Both ends of each track fender on our robot show a raw sheet edge with an open gap over the tread. I'd like one part that covers the edge and screens the gap at all four ends; 1,200 a year.

The fender is a tunnel of 2 mm sheet, 132 mm wide outside, with 20 mm sloped shoulders at 45°. Datum is the end of its flat top; x points out of the tunnel and heights go down from the top. The sheet's edge slants across each shoulder and reaches x = 35 at the shoulder's foot. M3 nuts sit in the sheet at x = −8 in the middle of the top, and at x = 32 in each side, 27 down.

The tread passes 23 down, 50 mm either side of the middle. Sun, mud, knocks, −10 to 40 °C.

One shape can serve four ends because it is symmetrical about the tunnel's middle: turned round, it fits the other end. At 1,200 a year that pays for an injection mould. ASA stands up to sun and knocks.

The cap is a hoop, 66 mm long, that pushes over the tunnel's end. Over the flat top its inside stands 0.19 mm off the sheet at the mouth and 0.03 at the sheet's edge; this taper guides the cap on and lets the mould's core draw out. The front slopes with the sheet's slanted edge and hides it.

Across the opening runs a grille of thin bars, up to 10 mm deep behind the slope. It screens the gap but stays open to air, and its lowest bar clears the tread by 4.5 mm.

The wall is about 2.8 mm at the top screw and 2.3 at the side ones, enough to sink M3 countersunk heads flush.

The model, in build123d:

```python
"""Fender cap. x runs from its inner edge to its tip, and z up from the ground: the end of the fender's flat top lies at x = 16, z = 329."""

import math
from build123d import *

BEND_R = 2
FENDER_T, FENDER_HALF, FENDER_TOP, FENDER_CHAMFER, FENDER_FOOT = 2, 66, 329, 20, 238
FENDER_KNEE = FENDER_TOP - FENDER_CHAMFER
FENDER_TOP_ENDS = (-182, 166)
END_CAP_XS, END_CAP_T, END_CAP_WALL, END_CAP_FRONT, END_CAP_TAPER = (-166, 150), 2.8, 2.3, 3.5, 0.01
END_CAP_SIDE = [(0, 332), (0, 328), (42, 298), (61, 297), (66, 303), (22, 332)]  # from its inner edge
END_CAP_L = END_CAP_SIDE[-2][0]
END_CAP_SCREW, END_CAP_TOP_SCREW = (48, 302), 8  # all four caps are alike, with a screw in each leg
GRILLE = [((-14, 322.5), (14, 322.5)), ((14, 322.5), (18, 321.3)), ((18, 321.3), (53, 321.3)), ((-19, 317.7), (19, 317.7)), ((19, 317.7), (23, 316.5)), ((23, 316.5), (58, 316.5)),
          ((29, 311.5), (62, 311.5)), ((29, 311.5), (26, 316.5)), ((36, 311.5), (36, 321.3)), ((0, 317.7), (0, 322.5))]  # bars: y, z; the upper two step up in the middle
GRILLE_DEPTH = 10
END_CAP_SEAT = FENDER_HALF + END_CAP_WALL + END_CAP_TAPER * (END_CAP_L - END_CAP_SCREW[0])
END_CAP_TOP_SEAT = FENDER_TOP + END_CAP_T + END_CAP_TAPER * (FENDER_TOP_ENDS[1] - END_CAP_XS[1] - END_CAP_TOP_SCREW)
SIDES = (-1, 1)


def heading(a, b):
    return math.degrees(math.atan2(b[1] - a[1], b[0] - a[0]))


def rounded(corners):
    """A face from corners (x, y) or (x, y, radius)."""
    with BuildSketch(mode=Mode.PRIVATE) as face:
        with BuildLine():
            Polyline(*[c[:2] for c in corners], close=True)
        make_face()
        for corner in corners:
            if corner[2:] and corner[2]:
                fillet(face.vertices().sort_by_distance((*corner[:2], 0))[0], corner[2])
    return face.sketch


def tunnel(top, side, taper):
    """A solid along the fender: its section stands so far outside the fender's top at the fender's end and outside its walls at the cap's tip, and grows by taper a mm."""
    with BuildPart(mode=Mode.PRIVATE) as solid:
        for x in (0, END_CAP_L):
            up, out = top + taper * (x - FENDER_TOP_ENDS[1] + END_CAP_XS[1]), side + taper * (x - END_CAP_L)
            half, high, diagonal = FENDER_HALF + out, FENDER_TOP + up, FENDER_HALF + FENDER_KNEE + out * math.sqrt(2)
            r = max(BEND_R + FENDER_T + side - 0.5, 1)
            corners = [(half, FENDER_FOOT, 0), (half, diagonal - half, r), (diagonal - high, high, r)]
            with BuildSketch(Plane.YZ.offset(x)):
                add(rounded(corners + [(-y, z, r) for y, z, r in corners[::-1]]))
        loft(ruled=True)
    return solid.part


def across_cap(corners):
    with BuildPart(mode=Mode.PRIVATE) as solid:
        with BuildSketch(Plane.XZ):
            add(rounded(corners))
        extrude(amount=FENDER_HALF + 30, both=True)
    return solid.part


def behind_slope(depth):
    """All that lies so far behind the cap's sloping face, measured along x."""
    (x0, z0), (x1, z1) = END_CAP_SIDE[-1], END_CAP_SIDE[-2]
    low, high = ((x0 + (x1 - x0) * (z - z0) / (z1 - z0) - depth, z) for z in (FENDER_KNEE - 20, z0 + 2))
    return across_cap([(-1, low[1]), low, high, (-1, high[1])])


def fender_cap_outside():
    with BuildPart(mode=Mode.PRIVATE) as outside:
        add(tunnel(END_CAP_T, END_CAP_WALL, -END_CAP_TAPER))
        add(across_cap(END_CAP_SIDE), mode=Mode.INTERSECT)
    return outside.part


def fender_cap_room():
    """The hollow behind the grille, and the slot for the fender's edge."""
    with BuildPart(mode=Mode.PRIVATE) as grille:
        add(tunnel(-FENDER_T - 0.2, -FENDER_T - 0.1, END_CAP_TAPER))
        add(behind_slope(GRILLE_DEPTH), mode=Mode.SUBTRACT)
    with BuildPart(mode=Mode.PRIVATE) as room:
        add(tunnel(0.03, 0, -END_CAP_TAPER))
        add(behind_slope(END_CAP_FRONT), mode=Mode.INTERSECT)
        add(grille.part, mode=Mode.SUBTRACT)
    return room.part


def fender_cap_blank():
    with BuildPart(mode=Mode.PRIVATE) as openings:
        add(tunnel(-FENDER_T - 2.2, -FENDER_T - 2.2, END_CAP_TAPER))
        for a, b in GRILLE + [((-a[0], a[1]), (-b[0], b[1])) for a, b in GRILLE if a[0] + b[0]]:
            for x in (0, END_CAP_L):
                thick = 2.8 - 2 * END_CAP_TAPER * x
                with BuildSketch(Plane.YZ.offset(x)):
                    with Locations(Location(((a[0] + b[0]) / 2, (a[1] + b[1]) / 2), heading(a, b))):
                        Rectangle(math.dist(a, b) + thick / 3, thick)
            loft(ruled=True, mode=Mode.SUBTRACT)
        add(behind_slope(GRILLE_DEPTH), mode=Mode.SUBTRACT)
    with BuildPart(mode=Mode.PRIVATE) as cap:
        add(fender_cap_outside())
        add(fender_cap_room(), mode=Mode.SUBTRACT)
        add(openings.part, mode=Mode.SUBTRACT)
    return cap.part


END_CAP_SEATS = [*[Plane((END_CAP_SCREW[0], s * END_CAP_SEAT, END_CAP_SCREW[1]), z_dir=(0, s, 0)) for s in SIDES], Plane((END_CAP_TOP_SCREW, 0, END_CAP_TOP_SEAT))]

with BuildPart() as cap:
    add(fender_cap_blank())
    with Locations(*END_CAP_SEATS):
        CounterSinkHole(1.7, 3.4, END_CAP_T + 1, 90)

result = cap.part
```
